The front frame of a farm robot holds the spring units' upper ends between pairs of upright steel plates. This panel closes the front of the right-hand pair, as seen by someone facing the robot. It shields the spring and ties the plates together.
- Sizes are from the centre line and the floor. The gap between the plates runs from 150 to 262 mm.
- The plates' front edges are upright to a height of 445 mm, then lean back 27° to about 520 mm.
- The outer plate starts at 315 mm, the inner one at 381 mm. Both plates are 3 mm S235, and the frame is welded.
- A 22 mm round tube crosses the gap 5 mm behind the upright front edges, at a height of 427 to 449 mm. A 16 mm square strut, 3 mm behind them, slants up to the outer plate and meets it at 340 to 372 mm; the panel is welded to it.
- A marker lamp with a 12 mm threaded neck and a 19 mm rim must be able to go on this side.
- It will be knocked by posts and crates, outdoors.
- Ten are needed yearly.

The panel follows the plates' front edges, so it is one strip, 112 mm wide, with a single 27° fold at 445 mm. The upright part is 130 mm high and the leaning part 80 mm long. The fold also stiffens it against knocks.

It is 3 mm S235 like the plates, so the welds to them join equal thicknesses. Its back lies against the strut, ready for that weld, and clears the round tube by 2 mm. It is laser-cut and folded with a 3 mm inner radius, which needs no tooling of its own.

The inner plate starts 66 mm higher than the outer one. Below that the panel's inner corner would hang free, so it is cut off at 45° over 66 mm.

A slot of 51 × 15 mm takes the lamp's 12 mm neck anywhere along it, and the 19 mm rim covers its height. Four 4 mm holes surround the slot.

CAD program (FreeCAD, mm):

```python
"""Right cheek: the panel.

x runs outward from the inner plate's face, 150 mm from the centre line, y back from the plates' upright front edges,
and z up from the fold, 445 mm above the floor.
"""

import math
import FreeCAD as App
import Part
from FreeCAD import Vector

sin = lambda degrees: math.sin(math.radians(degrees))
cos = lambda degrees: math.cos(math.radians(degrees))
X = Vector(1, 0, 0)
Y = Vector(0, 1, 0)
STEEL_T = 3
FORK_GAP = 1
FRAME_X = 146
FORK_X = FRAME_X + FORK_GAP
CHEEK_X = 265
CHEEK_FOOT = 315
CHEEK_KNEE = 445
CHEEK_LEAN = 27
CHEEK_SLOPE = 80
CHEEK_CUT = 66
CHEEK_FROM = FORK_X + STEEL_T
CHEEK_W = CHEEK_X - STEEL_T - CHEEK_FROM
SLOT, CHEEK_SLOT_AT, CHEEK_HOLES, CHEEK_HOLE_D = (51, 15), (209, 410), (82, 32), 4


def folded(foot, slope, lean, t):
    """The section of a sheet that lies behind an upright line and a leaning one, with a bend of inner radius t."""
    centre = Vector(0, 2 * t, -2 * t * math.tan(math.radians(lean / 2)))
    outer = [centre + Vector(0, -cos(a), sin(a)) * (2 * t) for a in (0, lean / 2, lean)]
    inner = [centre + Vector(0, -cos(a), sin(a)) * t for a in (0, lean / 2, lean)]
    top = Vector(0, slope * sin(lean), slope * cos(lean))
    top_back = top + Vector(0, cos(lean), -sin(lean)) * t
    return Part.Face(Part.Wire([
        Part.LineSegment(Vector(0, 0, foot), outer[0]).toShape(),
        Part.Arc(*outer).toShape(),
        Part.LineSegment(outer[2], top).toShape(),
        Part.LineSegment(top, top_back).toShape(),
        Part.LineSegment(top_back, inner[2]).toShape(),
        Part.Arc(*inner[::-1]).toShape(),
        Part.LineSegment(inner[0], Vector(0, t, foot)).toShape(),
        Part.LineSegment(Vector(0, t, foot), Vector(0, 0, foot)).toShape(),
    ]))


foot = CHEEK_FOOT - CHEEK_KNEE
piece = folded(foot, CHEEK_SLOPE, CHEEK_LEAN, STEEL_T).extrude(X * CHEEK_W)

corner = Part.Face(Part.makePolygon([
    Vector(0, -STEEL_T, foot),
    Vector(CHEEK_CUT, -STEEL_T, foot),
    Vector(0, -STEEL_T, foot + CHEEK_CUT),
    Vector(0, -STEEL_T, foot),
])).extrude(Y * (2 * STEEL_T))

slot_x, slot_z = CHEEK_SLOT_AT[0] - CHEEK_FROM, CHEEK_SLOT_AT[1] - CHEEK_KNEE
slot = Part.makeBox(SLOT[0], 2 * STEEL_T, SLOT[1], Vector(slot_x - SLOT[0] / 2, -STEEL_T, slot_z - SLOT[1] / 2))
slot = slot.makeFillet(3, [e for e in slot.Edges if e.BoundBox.YLength > STEEL_T])

holes = [
    Part.makeCylinder(
        CHEEK_HOLE_D / 2,
        2 * STEEL_T,
        Vector(slot_x + i * CHEEK_HOLES[0] / 2, -STEEL_T, slot_z + k * CHEEK_HOLES[1] / 2),
        Y,
    )
    for i in (-1, 1)
    for k in (-1, 1)
]

for tool in [corner, slot, *holes]:
    piece = piece.cut(tool)

result = piece.removeSplitter()
Part.show(result)
```
